Between two legs of a granulator, the belt guard is closed from below by a bent tray, and this part shuts each end of it, so that no hand can reach up past the leg to the belts. Measured outward from the machine's side plate and up from the tray's lower edge, the tray's wall has its inner face at 149 mm and its roof its underside at 133 mm, with a bend of 3 mm inside radius between them. The flat cheek of each leg stands 4 mm beyond the tray's end: the rear one narrows from 144 mm at the lower edge to 57 mm under the roof, the front one from 145 to 85 mm; a pivot block at the rear leg fills the corner up to 34 mm out and 48 mm high, the guard is pulled off sideways, and 80 pieces are needed a year.

The legs narrow toward the top, which leaves a wedge-shaped opening between cheek and tray wall. The part covers that wedge and laps the cheek without touching it, so the guard can still be pulled off.

It is a flat piece of 3 mm S235, laser-cut and welded into the tray. It is 133 mm high, 15 mm wide at the foot and 110 mm at the top. The rear leg leaves the larger opening and sets these widths: the lap there is 10 mm at the foot and 18 mm under the roof. The front leg is wider and is lapped by more, so one outline serves both ends. What remains is a slit of 4 mm, too narrow for a finger.

The slanting edge also keeps well clear of the pivot block. The upper outer corner is rounded to 4 mm, to sit inside the tray's 3 mm bend.

The model, in CadQuery:

```python
"""Tray end.

x runs from the inner face of the tray's wall toward the machine's side plate, y up from the tray's lower edge.
"""

import cadquery as cq

GUARD_T = 3
GUARD_LOW = 397
GUARD_TRAY_Z = 533
TRAY_END = (15, 110)

high = GUARD_TRAY_Z - GUARD_LOW - GUARD_T

# A flat plate on z = 0
result = (
    cq.Workplane("XY")
    .polyline([(0, 0), (TRAY_END[0], 0), (TRAY_END[1], high), (0, high)])
    .close()
    .extrude(GUARD_T)
    .edges("|Z")
    .edges("<X")
    .edges(">Y")
    .fillet(GUARD_T + 1)
)
```
